- Holds a control board upright at the end of an equipment tower.
- Datum: outer end of the tower floor at x 0, floor top at z 0, x into the tower, y from the centre line.
- Board: 90 x 60 mm, with standoffs at y ±41, z 15.5 and 67.5. The standoffs press into 4.2 mm holes.
- The floor has holes for M3 screws from below at x 10, y -30, 0 and 30. Nuts can't be reached once the board is on.
- A valve begins at x 18. The tower's cover stands 1 mm behind x 0 and is 106 mm wide inside.
- Plugs are pushed onto the board toward the cover with up to 30 N, as high as z 65.5.
- 200 a year.

Plugging is the only real load: 30 N, about 64 mm above the foot. On an upright 94 mm wide and 1.5 mm thick that gives 30 x 64 / (94 x 1.5² / 6) = 54 MPa, easy for 304 stainless. The upright itself bends back about 0.5 mm at the plug and 0.6 mm at its top edge, which leaves 0.4 mm of the gap to the cover; the floor's own give comes on top and is to be tested. In 1 mm sheet the top edge would go back 2.1 mm and push against the cover.

So the bracket is a plain L of 1.5 mm sheet, cut on the laser and bent once. The foot is 16 mm long, which takes the screws at x 10 and ends 2 mm before the valve. The upright is 74.5 mm high and backs the whole board.

Three holes in the foot take pressed-in nuts, so the screws go in from below and nobody has to hold a nut behind the board.

The model, in OpenSCAD:

```openscad
// Board bracket, drawn where it stands in the product: the brief's x 0 is x -264 here, and its z 0 is z 28.5.

$fn = 96;
eps = 0.01;

PANEL = 1.5;
CLINCH_D = 4.2;
DECK_Z = 27;
FRAME_X = -264;
BRACKET_Y = 47;
BRACKET_Z = 103;
BRACKET_TOE_X = -248;
BRACKET_SCREWS = [for (y = [-30, 0, 30]) [-254, y]];
VALVE_Z = DECK_Z + PANEL;
CONTROL_Z = 70;
CONTROL_HOLES = [for (i = [-1, 1], j = [-1, 1]) [i * 41, j * 26]];

// Rotations that point a cylinder along x and along z
PX = [0, 90, 0];
PZ = [0, 0, 0];

function level(points, z) = [for (p = points) [p[0], p[1], z]];

function arc(centre, r, from, to) =
    let (steps = $fn / 4)
    [for (i = [0:steps])
        let (a = from + (to - from) * i / steps)
        centre + r * [cos(a), sin(a)]];

// Holes from points along way
module drill(points, way, d, depth) {
    for (p = points)
        translate(p) rotate(way) translate([0, 0, -eps])
            cylinder(d = d, h = depth + 2 * eps);
}

// Extrudes a sketch drawn in x and z along y, to width / 2 each way
module across(width) {
    rotate([90, 0, 0]) linear_extrude(width, center = true) children();
}

// The section of an angle in sheet t thick, with its outer corner at corner, bent at an inside radius of t
module folded(corner, top, toe, t) {
    bend = corner + [2 * t, 2 * t];
    polygon(concat(
        [[corner[0], top]],
        arc(bend, 2 * t, 180, 270),
        [[toe, corner[1]], [toe, corner[1] + t]],
        arc(bend, t, 270, 180),
        [[corner[0] + t, top]]
    ));
}

CONTROL_POSTS = [for (p = CONTROL_HOLES) [FRAME_X, p[0], CONTROL_Z + p[1]]];

module bracket() {
    difference() {
        across(2 * BRACKET_Y)
            folded([FRAME_X, VALVE_Z], BRACKET_Z, BRACKET_TOE_X, PANEL);
        drill(CONTROL_POSTS, PX, CLINCH_D, PANEL);
        drill(level(BRACKET_SCREWS, VALVE_Z), PZ, CLINCH_D, PANEL);
    }
}

bracket();
```
